Five of these plugs a year close the soft root of a robot hand's thumb and turn its water sideways into a hose toward the palm, at up to 60 kPa and 70 °C. From the middle of the root's end face, with the thumb pointing up, a 3 mm bore runs up through at least 10 mm of soft silicone. Below, the rigid socket has a slot 5.4 wide through a shelf 1.6 thick, and under the shelf a pocket 9.4 wide and 6.4 high, its back wall 4.2 behind the axis. A flat plate closes the front, 4.1 before the axis at the root's end and 0.21 nearer for each millimetre further down. The hose fitting, a steel nipple with a shank 2.5 across and 4 long, is bonded in and points to the palm's side. There a channel in the socket, open to the front, leads from the pocket into the palm and takes the nipple's 4 mm flange and the hose; the nipple's axis must lie 4.8 below the root's end and 0.9 behind the bore's axis.

Sealing comes first. A round tail with two barbs of 4.2 mm stretches the soft bore by 40 %, so the rubber grips all round. The water's thrust is 0.06 MPa × 13.9 mm² = 0.8 N.

To hold the plug in the socket as well, a neck 5 mm wide passes the slot and carries a block 9 mm wide and 6 mm high, which hooks under the shelf. The block is 6.2 mm deep and set 0.9 mm back from the axis, since the plate closes in toward the bottom; its lower front edge still clears the plate by about 0.3 mm.

A 1.6 mm way comes down the tail and meets a 2.7 mm cross hole, 5.5 mm deep. The nipple fills 4 mm of that and leaves the corner open for the water.

The plug is printed in a resin grade that bears 80 °C, since common ones soften below the water's 70 °C. It is printed standing on its block, so no support marks spoil the barbs.

The model, in FreeCAD:

```python
"""Thumb plug."""

import FreeCAD as App
import Part
from FreeCAD import Vector

FIT = 0.2  # play on each side between printed pieces
LEAD = 0.4  # lead-in chamfers
PALM_T = 12.5
COVER_T = 2
SEAM = 1
BACK_WALL = 1.5
PARTING = -COVER_T - SEAM
BACK = -PALM_T
FLOOR = BACK + BACK_WALL
BOND = 0.1  # the nipple is set in epoxy, with this gap on each side
NIPPLE_D = 2.5
NIPPLE_L = 4
ROOT_H = PARTING - FLOOR
ROOT_BORE = 3  # the finger's one inlet, through the solid root into the first chamber
SPIGOT_L, SPIGOT_D, BEAD_D, BEAD_L = 6, 3.5, 4.2, 2  # two barbs, which stretch the root's bore by 40 %
WAY_D = 1.6
NIPPLE_SEAT = NIPPLE_L + 1.5
ELBOW_W, ELBOW_D, ELBOW_H = 9, 6.2, 6  # the thumb plug's block
ELBOW_NECK_W, ELBOW_NECK_H = 5, 1.8
ELBOW_X, ELBOW_Z = (ELBOW_D - ROOT_H) / 2, -ELBOW_NECK_H - ELBOW_H / 2
ELBOW_PORT = Vector(ELBOW_X, ELBOW_W / 2, ELBOW_Z)


def spigot():
    """A round, twice barbed tail. The root's own stretch seals on it all round and holds it at 0.6 bar, in the socket or out of it."""
    nose = Part.makeCylinder(SPIGOT_D / 2, SPIGOT_L - BEAD_L)
    beads = [
        Part.makeCone(BEAD_D / 2, (ROOT_BORE - FIT) / 2, BEAD_L, Vector(0, 0, top - BEAD_L))
        for top in (SPIGOT_L - BEAD_L, SPIGOT_L)
    ]
    return nose.multiFuse(beads).removeSplitter()


neck = Part.makeBox(
    ELBOW_D, ELBOW_NECK_W, ELBOW_NECK_H,
    Vector(ELBOW_X - ELBOW_D / 2, -ELBOW_NECK_W / 2, -ELBOW_NECK_H),
)
block = Part.makeBox(
    ELBOW_D, ELBOW_W, ELBOW_H,
    Vector(ELBOW_X - ELBOW_D / 2, -ELBOW_W / 2, ELBOW_Z - ELBOW_H / 2),
)
low_edges = [
    e for e in block.Edges
    if abs(e.CenterOfMass.z - (ELBOW_Z - ELBOW_H / 2)) < 1e-4
    and abs(abs(e.CenterOfMass.y) - ELBOW_W / 2) < 1e-4
]
block = block.makeChamfer(LEAD, low_edges)

plug = spigot().multiFuse([neck, block]).removeSplitter()
way = Part.makeCylinder(WAY_D / 2, SPIGOT_L - ELBOW_Z, Vector(0, 0, ELBOW_Z))
plug = plug.cut(way)
seat = Part.makeCylinder(NIPPLE_D / 2 + BOND, NIPPLE_SEAT, ELBOW_PORT, Vector(0, -1, 0))
plug = plug.cut(seat).removeSplitter()

result = plug
Part.show(result)
```
